- A safety plate in a padlock. It must stay at rest for the right key, and block the lock if any key or tool lifts it. It also keeps the key in while the lock is open.
- Sizes in mm from the pivot axis, x toward the blocked stump; the pivot is a 3.00 dowel.
- The stump, 5 × 2.28, stands at (19, 0) and leaves toward +x on a 19.54 radius about (19, −19.54). Its sideways play is 0.2.
- Rotor neck: 5.2 in diameter at (7.0, −14.5). The plate rests on its side facing 65°.
- The key turns with the rotor. Level with this plate it has a notch 2.5 wide, where it reaches only 2.2 from the rotor's axis. The steps on both sides reach at least 3.1. With the lock open, the bit points to −33°.
- Return spring: 0.3 × 1.3 strip, held near (19, −11.4).
- Height for four such plates: 6.5.
- Forced load from the stump: 30 N.
- 2,000 a year, indoors.

A plate that must not move needs its gate in line with the stump at rest, so here the gate runs straight out of the pocket. It clears the stump by 0.2 mm on the inner side and 0.5 mm on the outer. A blank blade or a screwdriver pushes the belly off the neck, the gate goes out of line and the stump is caught.

To hold the key I extend the plate over the neck as a hook. Its inner edge is 2.63 mm from the rotor's axis, so the notched part of the key turns freely beneath it. The steps on either side reach 3.1 mm or more and cannot be drawn past it while the bit is under the hook. The plate is 1.52 mm thick and the notch 2.5 mm wide, which leaves about 0.5 mm on each side.

Half-hard brass sheet, laser cut with a reamed 3.03 mm pivot hole, carries the 30 N easily. A 3 mm slit holds the return spring.

CAD program (CadQuery, mm):

```python
"""Guard lever."""

from math import cos, hypot, radians, sin
import cadquery as cq


def polar(r, angle):
    return r * cos(radians(angle)), r * sin(radians(angle))


def frame(at, angle):
    return cq.Plane(at, cq.Vector(*polar(1, angle)), cq.Vector(0, 0, 1))


ROTOR_AT = cq.Vector(0, -13, 0)
SHEET = 1.52
PLATE = 2.28
TRACK_PLAY = 0.2
OVERRUN = 0.7
GUIDE_R = 18.2
STUMP_A = 203
STUMP_W = 5
STUMP_R = GUIDE_R + TRACK_PLAY + PLATE / 2
NECK_D = 5.2
ARM, LEVER_A = 19, STUMP_A - 90  # from the pivot to the stump, along the stump's way
PIVOT = cq.Vector(*polar(STUMP_R, STUMP_A)) - cq.Vector(*polar(ARM, LEVER_A))
LEVER_AT = frame(PIVOT, LEVER_A)
POCKET = (ARM - STUMP_W / 2 - OVERRUN, ARM + STUMP_W / 2 + 1)  # the levers clear the stump with all the shackle's play taken up
EYE_R = 3.2
HEAD_X = POCKET[1] + 3
HEAD_IN = -5.5
HEAD_OUT = 6
GATE_PLAY = 0.5
GATE_INNER_PLAY = 0.2  # the gate's inner side catches the stump when the plate is lifted; its outer side leaves room for the stump's sideways play
BELLY_A, BELLY_GAP, BELLY_W, OVERLIFT = -2, NECK_D / 2 + 0.03, 9, 10.5  # at rest the bellies lie on the rotor's neck
HOOK_R, HOOK_A = 5.4, 58
SLIT_AT, SLIT_L, SLIT_W, LIP_W = frame(cq.Vector(19, -11.4, 0), -125), 3, 0.4, 1.4  # the lip beside the slit is pinched onto the spring
STRIP_T = 0.3
DOWEL_SLIP = 3.03

# x runs from the pivot to the stump
rotor = frame(LEVER_AT.toLocalCoords(ROTOR_AT), BELLY_A - LEVER_A)
belly = [rotor.toWorldCoords((-BELLY_GAP, side * BELLY_W / 2)) for side in (-1, 1)]
mouth = [SLIT_AT.toWorldCoords((0, y)) for y in (-LIP_W - 1, LIP_W)]
gate_r = hypot(STUMP_R + PLATE / 2, STUMP_W / 2) + GATE_PLAY
inner_r = STUMP_R - PLATE / 2 - GATE_INNER_PLAY

lever = (
    cq.Workplane("XY")
    .polyline([
        polar(EYE_R, 215), *belly, *mouth,
        (HEAD_X, HEAD_IN), (HEAD_X, HEAD_OUT - 1.5),
        (POCKET[1], HEAD_OUT), (POCKET[0] - 2, HEAD_OUT), (0, EYE_R),
    ])
    .close()
    .extrude(SHEET / 2, both=True)
    .edges("|Z")
    .filter(lambda e: e.Center().x > 1)
    .fillet(0.6)
)
eye = cq.Workplane("XY").circle(EYE_R).extrude(SHEET / 2, both=True)

# the guard lever hooks over the neck, into the key's notch: the key comes out only when the lock is shut
hook = (
    cq.Workplane(rotor)
    .moveTo(-BELLY_GAP, 0)
    .threePointArc(polar(BELLY_GAP, (180 + HOOK_A) / 2), polar(BELLY_GAP, HOOK_A))
    .lineTo(*polar(HOOK_R, HOOK_A))
    .lineTo(*polar(HOOK_R, 95))
    .lineTo(*polar(HOOK_R + 2, 135))
    .close()
    .extrude(SHEET / 2, both=True)
)

# pocket: its inner end meets the stump at OVERLIFT
lifted = frame(cq.Vector(0, 0, 0), -OVERLIFT)
inner = [lifted.toWorldCoords((x, -PLATE / 2)) for x in (ARM / 2, HEAD_X)]
pocket = (
    cq.Workplane("XY")
    .circle(POCKET[1])
    .circle(POCKET[0])
    .extrude(SHEET, both=True)
    .intersect(
        cq.Workplane("XY")
        .polyline([*inner, (HEAD_X, HEAD_OUT), (ARM / 2, HEAD_OUT)])
        .close()
        .extrude(SHEET, both=True)
    )
    .intersect(
        cq.Workplane("XY", origin=(ARM, -STUMP_R, 0)).circle(gate_r).extrude(SHEET, both=True)
    )
)

# gate, flared for the returning stump
gate = (
    cq.Workplane("XY", origin=(ARM, -STUMP_R, 0))
    .moveTo(0, inner_r)
    .lineTo(0, gate_r)
    .threePointArc(polar(gate_r, 84), polar(gate_r, 78))
    .lineTo(*polar(gate_r + 1, 70))
    .lineTo(*polar(inner_r - 1, 62))
    .lineTo(*polar(inner_r, 74))
    .threePointArc(polar(inner_r, 82), (0, inner_r))
    .close()
    .extrude(SHEET, both=True)
)

slit = (
    cq.Workplane(SLIT_AT)
    .center(-SLIT_L, -STRIP_T / 2)
    .rect(SLIT_L + 1, SLIT_W, centered=False)
    .extrude(SHEET, both=True)
)

dowel_hole = cq.Workplane("XY").circle(DOWEL_SLIP / 2).extrude(SHEET, both=True)

result = lever.union(eye).union(hook).cut(pocket).cut(gate).cut(slit).cut(dowel_hole)
```
